Where a robot's forearm is screwed to its wrist, 16 screw heads lie in a groove round the seam. They must be covered, so that nobody scrapes a hand on them and dirt stays out.

- Outside of the collar: 102 mm diameter.
- Groove: 8 mm wide at its mouth, 7.4 mm at its floor; floor diameter 99.6 mm.
- Screw heads: M4, 0.2 mm under the floor.
- The two parts don't move against each other, but the whole arm swings at speed, and the cover may not work loose.
- Wiped with common cleaning agents; grease can reach it.
- A fitter takes it off by hand to get at the screws.
- One per robot, 1,000 robots a year.

Nothing turns here, so a plain band is enough. I make it endless, as a split band would need a catch and could fly off. It has to stretch over the 102 mm collar by hand, which rules out hard plastic; nitrile rubber does it and stands grease.

The bore is moulded at 98.1 mm for a floor of 99.6, so the band sits with 1.5 % stretch. Its width is 7.9 mm outside and 7.3 mm at the bore. At the groove's floor that leaves 0.05 mm of play on each side. The band's sides slope less than the groove's, so the play grows to about 0.2 mm at the mouth. So simple a section is compression moulded.

The section is 2.1 mm thick in a groove 1.2 mm deep. It therefore stands a little proud, which gives fingers an edge to roll it out by.

The part in build123d (millimetres):

```python
"""Small seam ring."""

from types import SimpleNamespace as Sizes
from build123d import *

GAP = 1  # running gap between two links
PITCH = {2.5: 0.45, 3: 0.5, 4: 0.7, 5: 0.8, 6: 1, 8: 1.25, 10: 1.5, 12: 1.75, 20: 2.5}
SMALL_SOCKET = Sizes(name="Small", r=51, bore=43, depth=12, land=2, groove=8, sunk=1.2, screw=4, length=10, count=16)
GROOVE_DRAFT = 0.3
RING_STRETCH, SHIELD_PLAY, SHIELD_T = 0.015, 0.6, 1  # a blue ring is moulded small by this share; at a joint it stands so far off the turning housing


def pitch_of(holes):
    return holes.pitch or PITCH[holes.d]


def drill(*sets):
    """Cuts sets of holes into the piece in hand; a blind thread has its tap drill three pitches deeper."""
    for h in sets:
        r = h.d / 2
        if h.recess:
            wall = [(h.recess[0] / 2, 1), (h.recess[0] / 2, -h.recess[1]), (r, -h.recess[1])]
        else:
            wall = [(h.sink / 2, 0), (r, r - h.sink / 2)] if h.sink else [(r, 0)]
        wall.append((r, -h.depth))
        if h.kind == "tap" and not h.through:
            wall += [(r - pitch_of(h) / 2, -h.depth), (r - pitch_of(h) / 2, -h.depth - 3 * pitch_of(h))]
        cutter = Solid.revolve(section([(0, wall[0][1]), *wall, (0, wall[-1][1])]), 360, Axis.Z)
        add([mouth.location * cutter for mouth in h.mouths], mode=Mode.SUBTRACT)


def section(profile):
    return Face(Wire.make_polygon([(r, 0, z) for r, z in profile]))


def turn(profile, mode=Mode.ADD, frame=Location()):
    """Revolves a profile of (r, z) about the frame's axis."""
    revolve(frame * section(profile), Axis.Z.located(frame), mode=mode)


def turned(profile, *holes):
    with BuildPart() as piece:
        turn(profile)
        drill(*holes)
    return piece.part


def ring_profile(k, lip):
    """A blue ring covers the screws in its groove; at a joint it runs on over the gap, without touching, and keeps splashes off the lip seal."""
    back, front, floor, shield = 0.05 - k.land - k.groove, -k.land - 0.05, (k.r - k.sunk) * (1 - RING_STRETCH), k.r + SHIELD_PLAY
    crest = [(k.r + 0.5, back), (shield + SHIELD_T, back + 1), (shield + SHIELD_T, GAP + 1.5), (shield, GAP + 1.5), (shield, front)] if lip else [(k.r + 0.2, back), (k.r + 0.2, front)]
    return [(floor, back + GROOVE_DRAFT), *crest, (floor, front - GROOVE_DRAFT)]


result = turned(ring_profile(SMALL_SOCKET, lip=False))
```
